Hinge pin for a gripper jaw; each gripper has two, so 2,000 a year. Distances are along the pin from the jaw's mid-plane.
- The jaw is 14.42 mm thick, with a 7.5 mm bore, and swings 23° on the pin at every stroke with up to 530 N.
- A cheek on each side holds the pin in a 7.5 mm hole, from 7.25 to 17.7 mm out. The pin must not stand out of the front cheek.
- The hole is open at the front. At the back it ends on the edge of a 4.2 mm hole, 15.65 mm out, which is the pin's stop.
- An M4 set screw with a flat tip, at most 3 mm across, comes down on the pin 11.5 mm out, in the front cheek on one hinge and in the back cheek on the other.
- Fitters push the pin out through the 4.2 mm hole, and must not have to think about which way round it goes.

The jaw rubs on this pin at every stroke, so it is bearing steel 100Cr6, turned, hardened and ground centreless to 7.47 mm. That leaves 0.03 mm of play. Strength is no issue: taken as a point load over the 14.5 mm between the cheeks, 530 N bends it with about 47 MPa.

The set screw is softer than the hardened pin and cannot bite into it. It would hold a plain pin by friction alone, and once it slackened, the pin could creep out at the front. So there is a groove 0.5 mm deep, with a floor 3.4 mm wide for the tip. It runs all round, and there is one at each end, 11.5 mm from the middle. The pin therefore fits either hinge, either way round, at any angle.

Both ends are domed by 1.2 mm. The dome leads the pin through cheek and jaw, then seats on the edge of the 4.2 mm hole. With a length of 32 mm, the front end lies 1.7 mm inside the cheek.

The part in FreeCAD (millimetres):

```python
"""Pivot pin."""

import math

import FreeCAD as App
import Part
from FreeCAD import Vector

PIVOT_D = 7.5
LOCK_Y = 11.5  # set screws, one above each pivot pin; their nuts clear the jaws however they are turned
PIN_DOME = 1.2  # it leads the pin in
PIN_L, PIN_PLAY = 32, 0.03
PIN_GROOVE_W, PIN_GROOVE_DEPTH = 3.4, 0.5  # at its floor; one at each end, so that the pin goes in any way round
PIN_R = (PIVOT_D - PIN_PLAY) / 2
PIN_DOME_R = (PIN_R ** 2 + PIN_DOME ** 2) / (2 * PIN_DOME)
PIN_GROOVE_R = PIN_R - PIN_GROOVE_DEPTH
PIN_SECTION = [  # from the middle to the dome
    (PIN_R, LOCK_Y - PIN_GROOVE_W / 2 - PIN_GROOVE_DEPTH), (PIN_GROOVE_R, LOCK_Y - PIN_GROOVE_W / 2),
    (PIN_GROOVE_R, LOCK_Y + PIN_GROOVE_W / 2), (PIN_R, LOCK_Y + PIN_GROOVE_W / 2 + PIN_GROOVE_DEPTH), (PIN_R, PIN_L / 2 - PIN_DOME)]

# a point halfway along the dome's arc
half_angle = math.asin(PIN_R / PIN_DOME_R) / 2
dome_x = PIN_DOME_R * math.sin(half_angle)
dome_y = PIN_L / 2 - PIN_DOME_R * (1 - math.cos(half_angle))

points = [Vector(x, -y, 0) for x, y in reversed(PIN_SECTION)] + [Vector(x, y, 0) for x, y in PIN_SECTION]
top, bottom = Vector(0, PIN_L / 2, 0), Vector(0, -PIN_L / 2, 0)
edges = Part.makePolygon(points).Edges + [
    Part.Arc(points[-1], Vector(dome_x, dome_y, 0), top).toShape(),
    Part.LineSegment(top, bottom).toShape(),
    Part.Arc(bottom, Vector(dome_x, -dome_y, 0), points[0]).toShape(),
]
pin = Part.Face(Part.Wire(edges)).revolve(Vector(0, 0, 0), Vector(0, 1, 0), 360)

result = pin
Part.show(result)
```
